Between a robot's wrist and its tool, a sleeve has to hide the last drive, turn with the tool by ±210° and carry the keys for teaching. Heights are from the tool face toward the arm.

- It is carried by a steel flange of Ø94 that ends at 33 mm, with M3 threads at 28.5 mm, at 0°, 116° and 232°, anticlockwise as seen from the arm.
- The fixed drive inside is Ø95 from 37 to 53 mm, and at most Ø80 from there to 121 mm.
- The wrist ends in a ring of Ø158, whose underside is at 122 mm. A lip seal of 138 × 148 × 6 mm, held in this part, runs on that ring's track. Above the ring, the wrist's rim has a notch 3 mm wide at 180°; one in this part's rim must meet it at the joint's zero.
- A coil of 6 mm air hose lies inside from 80 to 111 mm, Ø100 outside, and needs room to open. The hose leaves through the wall in a 9 mm sleeve.
- Three keys, Ø26 with 8 mm stems, are glued on in reach of one hand and wired inside, to a plug of 14 × 7 × 4.5 mm that is stuck to the wall at 16° and 62 mm height.
- Hands push on it; dust and drips.
- Quantity: 40 a year.

The part is wide at the wrist and narrow at the tool, with a hose hole, three key seats and a seal seat. Printing it in PA12 gives all of these in one piece, and 40 a year don't carry a mould.

The top is Ø156 and ends at 121 mm, 1 mm below the wrist's ring. It holds the seal in a bore of 148.6 mm, where it is glued. Below, it narrows to Ø114, where the wall is 3 mm. The flare leaves the coil room to open, and the straight wall clears the drive by 6.5 mm, the bosses behind the keys by 3.5 mm.

At the lower end the wall thickens inward to a bore of 94.4 mm, which centres on the flange. The three M3 heads sink into it.

The keys sit 40° apart at 60 mm height, on flats. A flat alone would thin the wall to 1 mm in its middle, so a boss behind each brings it to 4 mm.

CAD program (CadQuery, mm):

```python
"""Collar. Turns with the tool flange, and carries the teaching keys and the J6 seal."""

import cadquery as cq

YAW = -42
TOOL_YAW = -33
SEAL_PRESS = 0.3
SCREW_CLEARANCE = 3.4
SEAL_W = 6
SEAL_D = 148  # the lip seal's outer diameter
RING_D = 158  # the red ring's diameter
KEY_PLUG_L = 14
HOSE_SLEEVE_D = 9
J6_WAY_ANGLE = -90
MARK_W, MARK_IN = 3, 2  # home marks: a notch in the rim on either side of each red ring; a key across both sets the joint's zero

SHELL = 3
COLLAR_TOP, COLLAR_CONE, COLLAR_WAIST, COLLAR_END, COLLAR_R = 121, 112, 74, 24, 57  # heights over the tool flange's face
COLLAR_SCREWS = (0, 116, 232)
COLLAR_SCREW_R, COLLAR_SCREW_Z = COLLAR_R - 4, 28.5
KEY_D, KEY_STEM, KEYS = 26, 8, (-104, -64, -24)
KEY_R, KEY_Z = COLLAR_R - 2, 60
KEY_PLUG_TURN, KEY_PLUG_R, KEY_PLUG_Z = 16, COLLAR_R - 4.5, 62  # the collar is unplugged here
COIL_R, COIL_TOP, COIL_PITCH, COIL_TURNS = 47, 108, 8.2, 3
FLANGE_D = 94


def radial(diameter, inner, outer, z, turn):
    """A cylinder that points away from the z axis, between two distances from it."""
    return (
        cq.Workplane("YZ", origin=(inner, 0, z))
        .circle(diameter / 2)
        .extrude(outer - inner)
        .rotate((0, 0, 0), (0, 0, 1), turn)
    )


top, seal, bore, lip = RING_D / 2 - 1, SEAL_D / 2 + SEAL_PRESS, COLLAR_R - SHELL, FLANGE_D / 2 + 0.2

collar = (
    cq.Workplane("XZ")
    .moveTo(seal, COLLAR_TOP)
    .lineTo(top, COLLAR_TOP)
    .lineTo(top, COLLAR_CONE)
    .lineTo(top - 1, COLLAR_CONE - 3)
    .spline([(65, 91), (COLLAR_R - 1, COLLAR_WAIST + 2)], includeCurrent=True)
    .lineTo(COLLAR_R, COLLAR_WAIST)
    .lineTo(COLLAR_R, COLLAR_END + 2)
    .lineTo(COLLAR_R - 2, COLLAR_END)
    .lineTo(lip, COLLAR_END)
    .lineTo(lip, COLLAR_END + 8)
    .lineTo(lip + 1, COLLAR_END + 9)
    .lineTo(bore, COLLAR_END + 9)
    .lineTo(bore, COLLAR_WAIST - 2)
    .lineTo(bore - 1.5, COLLAR_WAIST + 3)
    .spline([(61.5, 92), (seal - 2, COLLAR_CONE)], includeCurrent=True)
    .lineTo(seal - 2, COLLAR_TOP - SEAL_W - 1)
    .lineTo(seal, COLLAR_TOP - SEAL_W - 1)
    .close()
    .revolve(360, (0, 0, 0), (0, 1, 0))
)

# pads behind the keys and the key plug
for turn in KEYS:
    collar = collar.union(radial(KEY_D + 3, KEY_R - 4, KEY_R - 0.5, KEY_Z, turn))
collar = collar.union(radial(KEY_PLUG_L + 2, KEY_PLUG_R, KEY_PLUG_R + SHELL, KEY_PLUG_Z, KEY_PLUG_TURN))

# home mark
collar = collar.cut(
    cq.Workplane("XY", origin=(-(top + 5 - MARK_IN), 0, COLLAR_TOP + 1))
    .slot2D(10, MARK_W)
    .extrude(-MARK_W - 1)
)

# keys and their stems
for turn in KEYS:
    collar = collar.cut(radial(KEY_D + 0.4, KEY_R, KEY_R + 6, KEY_Z, turn))
    collar = collar.cut(radial(KEY_STEM + 0.2, KEY_R - 6, KEY_R + 1, KEY_Z, turn))

# screws
for turn in COLLAR_SCREWS:
    collar = collar.cut(radial(6.2, COLLAR_SCREW_R, COLLAR_SCREW_R + 6, COLLAR_SCREW_Z, turn))
    collar = collar.cut(radial(SCREW_CLEARANCE, COLLAR_SCREW_R - 8, COLLAR_SCREW_R + 1, COLLAR_SCREW_Z, turn))

# the hose leaves the coil here
hose_exit = cq.Plane(
    origin=(COIL_R, 0, COIL_TOP - COIL_TURNS * COIL_PITCH), xDir=(1, 0, 0), normal=(0, -1, -0.1)
)
collar = collar.cut(
    cq.Workplane(hose_exit)
    .circle((HOSE_SLEEVE_D + 0.3) / 2)
    .extrude(60)
    .rotate((0, 0, 0), (0, 0, 1), J6_WAY_ANGLE + YAW - TOOL_YAW)
)

result = collar
```
